In a pallet vehicle's welded frame, two long beams run side by side above the wheels on each side. This member ties the outer beam to the inner one.

- The beams are steel tubes, 50 wide and 100 high. Their facing flanks are 240 mm apart, with tops and undersides level.
- A wheel stands between the beams and lifts the outer one. Each member holds it down with 2.8 kN, acting 265 mm from the inner beam's flank.
- A cable clip needs an M6 thread at each place. On one side of the vehicle it is in the middle of the underside. On the other it is on the flank that faces the vehicle's nearer end, 45 mm above the underside and 40 mm from the middle toward the inner beam.
- The same part should serve all four places.
- Cover plates lie above and cables run below, so it stays within the beams' height.

800 a year, painted with the frame.

The beams are 100 mm high, and a piece of the same 100 × 50 × 4 tube meets them flush at top and bottom, so it can be welded all round. It is S235, sawn square to 240 mm.

The outer beam's 2.8 kN makes 2800 × 265 = 742 N m at the inner weld. The tube's section modulus is about 27,500 mm³, so the stress is 27 MPa, low enough for a weld that sees every pallet.

A 4 mm wall is thin for an M6 thread, so the clips get blind rivet nuts in 9 mm countersunk holes. One is in the middle of the underside. The flank has two, 40 mm to either side of the middle. Each place uses only one of the three, but with all of them the same tube fits on both sides, at the front and, turned round, at the rear.

CAD program (build123d, mm):

```python
"""Short tube.

x runs along the tube from its middle; z counts from the floor, so the underside lies at 500. The flank toward -y faces the vehicle's nearer end.
"""

import math
from build123d import *

TUBE_W = 50
TUBE_WALL = 4
TUBE_R = 6
CHASSIS_Z, CHASSIS_TOP = 500, 600
INNER_X = 330
OUTER_X = 620
SHORT_L = OUTER_X - INNER_X - TUBE_W
BUNDLE_CLIP_X, BUNDLE_CLIP_Z = 40, 545  # on a flank of the short tubes
RIVET_NUTS = {4: (6, 5, 11), 5: (7, 5, 12), 6: (9, 6, 14), 8: (11, 6, 16)}  # hole, plain neck, length
RIVET_SINK = 1


def outline(*corners):
    """A face through corners (u, v) or (u, v, radius)."""
    points, ends = [Vector(c[0], c[1]) for c in corners], []
    for k, (corner, p) in enumerate(zip(corners, points)):
        a, b = (points[k - 1] - p).normalized(), (points[(k + 1) % len(points)] - p).normalized()
        r, half = corner[2] if len(corner) > 2 else 0, math.radians(a.get_angle(b)) / 2
        ends.append((p + a * r / math.tan(half), p + (a + b).normalized() * (r / math.sin(half) - r), p + b * r / math.tan(half)) if r else (p,))
    edges = []
    for this, following in zip(ends, ends[1:] + ends[:1]):
        if len(this) == 3:
            edges.append(Edge.make_three_point_arc(*this))
        if (following[0] - this[-1]).length > 1e-6:
            edges.append(Edge.make_line(this[-1], following[0]))
    face = Face(Wire(edges))
    return face if face.normal_at().Z > 0 else -face


def rectangle(u0, u1, v0, v1, r=0):
    return outline((u0, v0, r), (u1, v0, r), (u1, v1, r), (u0, v1, r))


def across(axis, a, b):
    """The sketch plane from which an extrusion of b - a fills a to b along the axis."""
    return {"X": Plane.YZ.offset(a), "Y": Plane.XZ.offset(-b), "Z": Plane.XY.offset(a)}[axis]


def prism(axis, a, b, face, mode=Mode.ADD):
    plane = across(axis, a, b)
    extrude(plane * face, amount=b - a, dir=plane.z_dir, mode=mode)


def nut_holes(d, way, wall, spots):
    """Countersunk holes for blind rivet nuts, at points of a face that looks along way."""
    r = RIVET_NUTS[d][0] / 2
    with Locations(*[Plane(spot, z_dir=way) for spot in spots]):
        CounterSinkHole(r, r + RIVET_SINK, wall, 90)


def tube(axis, a, b, u0, u1, v0, v1, wall, r):
    prism(axis, a, b, rectangle(u0, u1, v0, v1, r))
    prism(axis, a, b, rectangle(u0 + wall, u1 - wall, v0 + wall, v1 - wall, max(r - wall, 0)), Mode.SUBTRACT)


def chassis_tube(axis, length):
    tube(axis, -length / 2, length / 2, -TUBE_W / 2, TUBE_W / 2, CHASSIS_Z, CHASSIS_TOP, TUBE_WALL, TUBE_R)


with BuildPart() as part:
    chassis_tube("X", SHORT_L)
    nut_holes(6, (0, 0, -1), TUBE_WALL, [(0, 0, CHASSIS_Z)])
    nut_holes(6, (0, -1, 0), TUBE_WALL, [(x, -TUBE_W / 2, BUNDLE_CLIP_Z) for x in (-BUNDLE_CLIP_X, BUNDLE_CLIP_X)])

result = part.part
```
